This is the moving work table of a desktop engraver, 3,000 a year, whose cutter covers 246 mm sideways and 180 mm fore and aft. From the centre of its underside, M5 screws with 15 mm wide T-nuts for 8 mm slots come up in three rows: 45 mm in front and 45 mm behind, at 42 and 78 mm to either side, and on the middle row at 18 mm to either side. The user clamps work anywhere on top with M6 T-bolts, whose heads are 15 mm wide, 10 mm long and 4 mm thick and pull with up to 830 N; the cutter may press with 50 N at any point. The table passes between uprights 300 mm apart, and should be light, since a small motor moves it.

Clamping anywhere and three rows of screws below both call for slots, so I use a 6063-T6 extrusion, sawn to 240 mm. It is 180 mm fore and aft, and the slots run sideways.

Three lower slots at 45 mm pitch meet the screw rows. Four upper slots at the same pitch lie midway between them. Staggered like this, both sets fit into 15 mm of height, with sloping webs 2 mm thick. The section is about 1,240 mm², so the bed weighs 0.8 kg.

The weak spot is the lip over a T-bolt's head, which thins to 2 mm. With the pull spread over about 21 mm, it sees 415 x 5.55 / (21 x 2² / 6) = 165 MPa, close to yield. That needs a pull test. The edges are slotted too.

CAD program (FreeCAD, mm):

```python
"""Bed. The origin is the middle of the block, 7.5 mm above the centre of the underside.

x runs fore and aft, y up, and z sideways along the slots.
"""

import FreeCAD as App
import Part
from FreeCAD import Vector

BED_WIDTH, BED_LENGTH, BED_HEIGHT, BED_PITCH = 180, 240, 15, 45
BED_SLOT = [(4.2, 0), (4.2, 4.2), (6.7, 4.2), (6.7, 2), (11, 2), (11, 6.5), (7.3, 8.7), (7.3, 10.5), (4, 10.5), (2.2, 12.5)]
BED_EDGE_SLOT = [(0, 4.2), (2.3, 4.2), (2.3, 2), (7.5, 2), (7.5, 6.5), (11.5, 8.7), (11.5, 10.5), (8.5, 10.5), (8.5, 13),
                 (2.3, 13), (2.3, 10.8), (0, 10.8)]


def slot_outline(half):
    """A symmetric outline that hangs below y = 0."""
    return [(-w, -d) for w, d in half] + [(w, -d) for w, d in reversed(half)]


def bed_prism(corners):
    """A closed outline in x and y, extruded over the length of the bed."""
    points = [Vector(x, y, -BED_LENGTH / 2) for x, y in corners]
    return Part.Face(Part.makePolygon(points + points[:1])).extrude(Vector(0, 0, BED_LENGTH))


bed = Part.makeBox(BED_WIDTH, BED_HEIGHT, BED_LENGTH, Vector(-BED_WIDTH / 2, -BED_HEIGHT / 2, -BED_LENGTH / 2))

slot = bed_prism(slot_outline(BED_SLOT)).translated(Vector(0, BED_HEIGHT / 2, 0))
for count, turn in ((4, 0), (3, 180)):
    cutter = slot.rotated(Vector(0, 0, 0), Vector(0, 0, 1), turn)
    for i in range(count):
        bed = bed.cut(cutter.translated(Vector((i - (count - 1) / 2) * BED_PITCH, 0, 0)))

for side in (-1, 1):
    corners = [(side * (BED_WIDTH / 2 - x), BED_HEIGHT / 2 - d) for x, d in BED_EDGE_SLOT]
    bed = bed.cut(bed_prism(corners))

result = bed
Part.show(result)
```
